A lathe steady rest's lower half (mm from the spindle's axis, seen from the tailstock) stands at z -180 on a 90 degree prism, 20 wide and 8 high at x 52, and a flat way left of x -32, pulled down with 12.5 kN by an M12 bolt and 24 washer at x 3, 11 before the quills' plane. It guides two 17 quills, 500 N each, at 120 and 240 degrees from upright, with knobs at radius 110.5 and M5 screws from the front at 61.5 and 105, and may reach 20 behind their plane. The upper half meets it at z 0, fills the hinge's front half round a 6 shoulder at x 90, z 2, with a 12.5 disc spring behind, and at 100 degrees its 4 deep groove must stop at x 82, z -4; a latch eye 8.5 wide swings on a 5 x 20 dowel at x -89, z -10; 2,000 a year.

Ring, legs, bosses and foot in one body suit sand-cast grey iron, parted in the ring's plane, with 2 degrees of draft and 1 on the foot.

The foot decides most. It is 47.5 long, which leaves 34 beside the bolt hole and 23 of height over the relieved sole, so 12.5 kN bends it to about 86 MPa. Centred, it would reach 24 behind the quills, so it is flush with the ring's back at 12.5 and stands 35 forward. A cast pad, milled level, takes the draft off under the washer.

The 32 bosses leave 7.5 of wall round each bore for the M5 threads. The V is relieved at its root, clear of the prism's crest.

The rear leaf of the hinge is 12.5 thick, with a 13 seat for the spring. A nose of 3.8 radius, 3.5 high, stands in the lap as the opening stop. The latch slot is 9 wide, and its dowel hole is blind, reamed to 4.98 for a press fit.

The model, in build123d:

```python
"""Lower frame."""

from math import hypot, radians, sqrt, tan
from build123d import *

DRAFT, STOCK, EDGE_R, BORE_EDGE_R, BLEND_R, CORNER_R = 2, 2.5, 2, 1.5, 3, 6
CENTRE_HEIGHT = 180
RING_ID, RING_OD, RING_T = 110, 155, 25
BOSS_D, BOSS_START, BOSS_END = 32, 45, 110
TOP_QUILL, LOWER_QUILLS = 0, (120, 240)
LEG_IN, LEG_OUT = 29, 48
FOOT_L, FOOT_W, FOOT_H, FOOT_DRAFT = 129, 47.5, 25.5, 1
UPPER, LOWER = 1, -1
BACK, SOLE = RING_T / 2, -CENTRE_HEIGHT
FOOT_FRONT, FOOT_TOP = BACK - FOOT_W, SOLE + FOOT_H
RELIEF_W, RELIEF_H = 71, 2.5
VEE_X, VEE_W, ROOT_W, ROOT_H = 52, 20, 4, 9
HINGE_X, HINGE_Z, KNUCKLE_R, ARM_SLOPE, TOE_SLOPE = 90, 2, 13, 15, 35
SPLIT_END = {UPPER: 77.5, LOWER: 75}
LAP_X, LAP_H, LAP_R, LAP_BEVEL_X, LAP_BEVEL_Z = 74.5, 23.5, 6.5, 4, 8
PIVOT_D = 6
DISC_SEAT_D, DISC_SEAT = 13, BACK - 1.5
STOP_R = 10
NOSE_R = 3.8
NOSE_H = 3.5
NOSE_X = HINGE_X - sqrt(STOP_R ** 2 - (HINGE_Z + NOSE_R) ** 2)
LUG_END, LUG_H = -98, 18.5
LATCH_X, SLOT_W, SLOT_END = -89, 9, -80
PIN_D = 5
PIN_Z = -10
PIN_TIGHT = 0.02
PIN_DEPTH = 22
BORE_D = 17
SET_D = 5
GUIDE_AT = 61.5
RETAIN_AT = 105
BOLT_X, BOLT_Y, BOLT_HOLE = 3, -11, 13.5
PAD_W, PAD_R = 25, 11.5  # a cast pad, milled down to the foot's top, takes the draft off under the washer
CHAMFER = 0.5
SLOPE = tan(radians(DRAFT))
UP = (Align.CENTER, Align.CENTER, Align.MIN)
DOWN = (Align.CENTER, Align.CENTER, Align.MAX)
CUT = Mode.SUBTRACT


def along(angle, radius=0):
    """A place on a quill's axis; its z points outward."""
    return Rot(0, angle, 0) * Pos(0, 0, radius)


def front(depth, x=0, z=0):
    """A place so far in front of the ring's plane; its z points to the front."""
    return Pos(x, -depth, z) * Rot(90, 0, 0)


def back(depth, x=0, z=0):
    return Pos(x, depth, z) * Rot(-90, 0, 0)


def half_outline(side):
    """Half a disc with its latch lug and hinge arm, and the legs under the lower one."""
    lug_h = LUG_H + STOCK * (side == UPPER)
    hinge = Vector(HINGE_X, HINGE_Z)
    arm = hinge + Vector(0, side * KNUCKLE_R).rotate(Axis.Z, -side * ARM_SLOPE)
    toe = hinge + Vector(-KNUCKLE_R, 0).rotate(Axis.Z, side * TOE_SLOPE)
    with BuildSketch() as outline:
        Circle(RING_OD / 2)
        split(bisect_by=Plane((0, -side * STOCK, 0), z_dir=(0, side, 0)))
        with Locations((LUG_END / 2, side * (lug_h - STOCK) / 2)):
            Rectangle(-LUG_END, lug_h + STOCK)
        fillet(outline.vertices().sort_by_distance((LUG_END, side * lug_h))[0], BLEND_R)
        with BuildLine():
            knuckle = ThreePointArc(arm, hinge + (KNUCKLE_R, 0), toe)
            Polyline(arm, arm - (knuckle % 0) * 2 * KNUCKLE_R, toe + (knuckle % 1) * KNUCKLE_R, toe)
        make_face()

        def on_ring(corner):
            return abs(hypot(corner.X, corner.Y) - RING_OD / 2) < 0.01 and side * corner.Y > 0

        fillet(outline.vertices().filter_by(on_ring), BLEND_R)
        if side == LOWER:
            with Locations(*[(hand * (LEG_IN + LEG_OUT) / 2, 0) for hand in (1, -1)]):
                Rectangle(LEG_OUT - LEG_IN, FOOT_H / 2 - FOOT_TOP, align=(Align.CENTER, Align.MAX))
            fillet(outline.vertices().filter_by(on_ring).filter_by_position(Axis.X, -LEG_OUT - 1, LEG_OUT + 1), CORNER_R)
    return outline.sketch


def drafted(outline, forward, backward, taper=DRAFT):
    """An outline in the ring's plane, drawn out to both sides with draft."""
    with BuildPart() as body:
        with BuildSketch(Plane.XZ):
            add(outline)
        extrude(amount=backward, taper=taper)
        mirror(about=Plane.XZ, mode=Mode.REPLACE)
        with BuildSketch(Plane.XZ):
            add(outline)
        extrude(amount=forward, taper=taper)
        fillet(body.faces().sort_by(Axis.Y)[0].edges(), EDGE_R)
    return body.part


def foot():
    with BuildSketch() as outline:
        with Locations((0, FOOT_TOP)):
            RectangleRounded(FOOT_L, FOOT_H + STOCK, BLEND_R + 0.5, align=(Align.CENTER, Align.MAX))
    return drafted(outline.sketch, -FOOT_FRONT, BACK, FOOT_DRAFT)


def washer_pad():
    with BuildPart() as pad:
        with BuildSketch(Plane.XZ):
            with Locations((BOLT_X, FOOT_TOP)):
                Rectangle(PAD_W, 2 * STOCK)
        extrude(amount=PAD_W / 2 - BOLT_Y, taper=FOOT_DRAFT)
        fillet(pad.faces().sort_by(Axis.Y)[0].edges().sort_by(SortBy.LENGTH)[:2], PAD_R)
    return pad.part


def frame_casting(side):
    """A frame as it leaves the sand, with stock on the faces that are milled."""
    with BuildPart() as boss:
        Cylinder(BOSS_D / 2, BOSS_END + STOCK - BOSS_START, align=UP)
        for hand in (1, -1):
            split(bisect_by=Plane((0, 0, BOSS_END + STOCK - BOSS_START), z_dir=(0, hand * SLOPE, -1)))
    with BuildPart() as casting:
        add(drafted(half_outline(side), BACK, BACK))
        if side == LOWER:
            add(foot())
            fillet(casting.edges(Select.NEW).filter_by(lambda edge: edge.center().Y < BACK - 0.1), BLEND_R)
            add(washer_pad())
        fillet(casting.faces().sort_by(Axis.Y)[-1].edges(), EDGE_R)
        with Locations(*[along(angle, BOSS_START) for angle in quill_angles(side)]):
            add(boss.part)
        fillet(casting.edges(Select.NEW).filter_by(lambda edge: hypot(edge.center().X, edge.center().Z) > RING_ID / 2), BLEND_R)
        with Locations(front(0), back(0)):
            Cone(RING_ID / 2, RING_ID / 2 + RING_T * SLOPE, RING_T, align=UP, mode=CUT)
        fillet(casting.edges(Select.NEW).filter_by(lambda edge: abs(edge.center().Y) > BACK - 0.1), BORE_EDGE_R)
    return casting.part


def quill_angles(side):
    return (TOP_QUILL,) if side == UPPER else LOWER_QUILLS


def lap_outline(side):
    """The room for the other frame's knuckle."""
    reach = HINGE_X + 2 * KNUCKLE_R
    corners = [(reach, LAP_H), (LAP_X, LAP_H), (LAP_X, LAP_BEVEL_Z), (LAP_X - 4 * LAP_BEVEL_X, -3 * LAP_BEVEL_Z), (reach, -LAP_H)]
    with BuildSketch() as outline:
        with BuildLine():
            Polyline(*[(x, side * z) for x, z in corners], close=True)
        make_face()
        fillet(outline.vertices().sort_by_distance((LAP_X, side * LAP_H))[0], LAP_R)
    return outline.sketch


def machined_frame(side):
    """What both frames share: split faces, latch slot, half lap, and the bores with their screw holes."""
    with BuildPart() as frame:
        add(frame_casting(side))
        with Locations((SPLIT_END[side], 0, -side * LUG_H / 2)):
            Box(2 * RING_OD, 2 * RING_T, LUG_H, align=(Align.MAX, Align.CENTER, Align.CENTER), mode=CUT)
        with BuildSketch():
            with Locations((SLOT_END, 0)):
                SlotOverall(2 * (SLOT_END - LUG_END), SLOT_W, align=(Align.MAX, Align.CENTER))
        extrude(amount=side * (LUG_H + STOCK), mode=CUT)
        with BuildSketch(Plane.XZ):
            add(lap_outline(side))
        extrude(amount=RING_T, dir=(0, side, 0), mode=CUT)
        for angle in quill_angles(side):
            with Locations(along(angle, BOSS_END)):
                Cylinder(BOSS_D, 2 * STOCK, align=UP, mode=CUT)
            chamfer(frame.edges(Select.NEW), CHAMFER)
            with Locations(along(angle, BOSS_END)):
                Cylinder(BORE_D / 2, BOSS_END - BOSS_START, align=DOWN, mode=CUT)
            with Locations(along(angle, GUIDE_AT) * front(0), along(angle, RETAIN_AT) * front(0)):
                Cylinder(SET_D / 2, BOSS_D, align=UP, mode=CUT)
    return frame.part


with BuildPart() as frame:
    add(machined_frame(LOWER))
    with BuildSketch(Plane.XZ):
        with Locations((0, SOLE)):
            Rectangle(2 * FOOT_L, 2 * STOCK, align=(Align.CENTER, Align.MAX))
        with Locations((BOLT_X, SOLE)):
            Rectangle(RELIEF_W, 2 * RELIEF_H)
        with Locations((VEE_X, SOLE)):
            RegularPolygon(VEE_W / 2, 4)
            Rectangle(ROOT_W, 2 * ROOT_H)
        with Locations((VEE_X, SOLE + ROOT_H)):
            Rectangle(ROOT_W, ROOT_H, align=(Align.CENTER, Align.MIN), mode=CUT)
        with Locations((BOLT_X, FOOT_TOP)):
            Rectangle(PAD_W + STOCK, 2 * STOCK, align=(Align.CENTER, Align.MIN))
    extrude(amount=FOOT_W, both=True, mode=CUT)
    with Locations((BOLT_X, BOLT_Y, SOLE)):
        Cylinder(BOLT_HOLE / 2, FOOT_H, align=UP, mode=CUT)
    with Locations(back(BACK, LATCH_X, PIN_Z)):
        Hole((PIN_D - PIN_TIGHT) / 2, PIN_DEPTH)
    with Locations(back(BACK, HINGE_X, HINGE_Z)):
        CounterBoreHole(PIVOT_D / 2, DISC_SEAT_D / 2, BACK - DISC_SEAT, RING_T)
    with BuildSketch(Plane.XZ):
        with BuildLine():
            nose = RadiusArc((NOSE_X, 0), (NOSE_X, -2 * NOSE_R), NOSE_R)
            root = JernArc(nose @ 1, (-1, 0), NOSE_X - LAP_X, 90)
            Polyline(root @ 1, (LAP_X - LAP_BEVEL_X, -LAP_BEVEL_Z), (LAP_X - LAP_BEVEL_X, 0), nose @ 0)
        make_face()
    extrude(amount=NOSE_H, dir=(0, -1, 0))

result = frame.part
```
